A slide's end plate is tied to two piston rods, while a stiff guide carries it. Rods and guide never line up exactly, so the link between rod and plate must push and pull but leave the rod free sideways.

- Rod: M3 male end, 5 mm long, in front of a shoulder. Its first 1 mm is a thread relief of 2.3 mm diameter; the other 4 mm is thread.
- Plate: 6 mm thick. A slot open at the bottom is 6.4 wide through the rear 2.8 mm and 9.2 wide through the front 3.2 mm. The plate's rear face stands 2 mm ahead of the rod's shoulder.
- The plate is lowered over the finished link.
- Misalignment: up to 0.25 mm sideways.
- Lengthwise play: 0.3 mm at most.
- Retracted, the rear of the link dips into a 9 mm bore.
- Tools bolt flat against the plate's front.
- 35 N push, 27 N pull; up to 270 N pull in an end blow if the slide's outer stop is missing. 12,000 a year.

The link becomes a grooved bushing that the slot drops over. It is turned from 303 bar, which suits a small round part with a thread and needs only passivating.

Two flanges of 8.5 mm diameter grip the 2.8 mm thick web of the slot. The rear one is 2 mm thick, to match the distance from the rod's shoulder, and pushes. The front one pulls. Each overlaps the slot's edge by about 1 mm.

The neck between them is 3 mm long and 5.8 mm in diameter. That leaves 0.2 mm lengthwise and 0.3 mm to each side, enough for the 0.25 mm misalignment.

At 7.5 mm overall, the bushing ends 0.5 mm behind the tool face. A socket for a 3 mm key, 2 mm deep, takes the tightening torque from the front, since the round flanges offer no grip. The remaining 5.5 mm of thread takes the rod's full 5 mm end, of which 4 mm is thread and engages.

CAD program (FreeCAD, mm):

```python
"""Floating bushing."""

import math

import FreeCAD as App
import Part
from FreeCAD import Vector

LEAD_IN = 0.3
BUSHING_D, BUSHING_L, BUSHING_FLANGE, BUSHING_NECK_D, BUSHING_NECK_L = 8.5, 7.5, 2, 5.8, 3
KEY_AF, KEY_DEPTH = 3.05, 2  # socket for a 3 mm hexagon key


def polygon(points):
    """A face through the points; on the XZ plane they are (radius, height) of a turned piece."""
    corners = [Vector(x, 0, z) for x, z in points]
    return Part.Face(Part.makePolygon(corners + corners[:1]))


r, neck, front = BUSHING_D / 2, BUSHING_NECK_D / 2, BUSHING_FLANGE + BUSHING_NECK_L
bushing = polygon([(0, 0), (r - LEAD_IN, 0), (r, LEAD_IN), (r, BUSHING_FLANGE - LEAD_IN), (r - LEAD_IN, BUSHING_FLANGE),
                   (neck, BUSHING_FLANGE), (neck, front), (r - LEAD_IN, front), (r, front + LEAD_IN),
                   (r, BUSHING_L - LEAD_IN), (r - LEAD_IN, BUSHING_L), (0, BUSHING_L)]).revolve(
                       Vector(0, 0, 0), Vector(0, 0, 1), 360)
bushing = bushing.cut(Part.makeCylinder(3 / 2, BUSHING_L + 2, Vector(0, 0, -1)))

key_r = KEY_AF / 2 / math.cos(math.radians(30))
key_points = [Vector(key_r * math.cos(math.radians(60 * i)), key_r * math.sin(math.radians(60 * i)), BUSHING_L - KEY_DEPTH)
              for i in range(6)]
socket = Part.Face(Part.makePolygon(key_points + key_points[:1])).extrude(Vector(0, 0, KEY_DEPTH))
bushing = bushing.cut(socket)

result = bushing.removeSplitter()
Part.show(result)
```
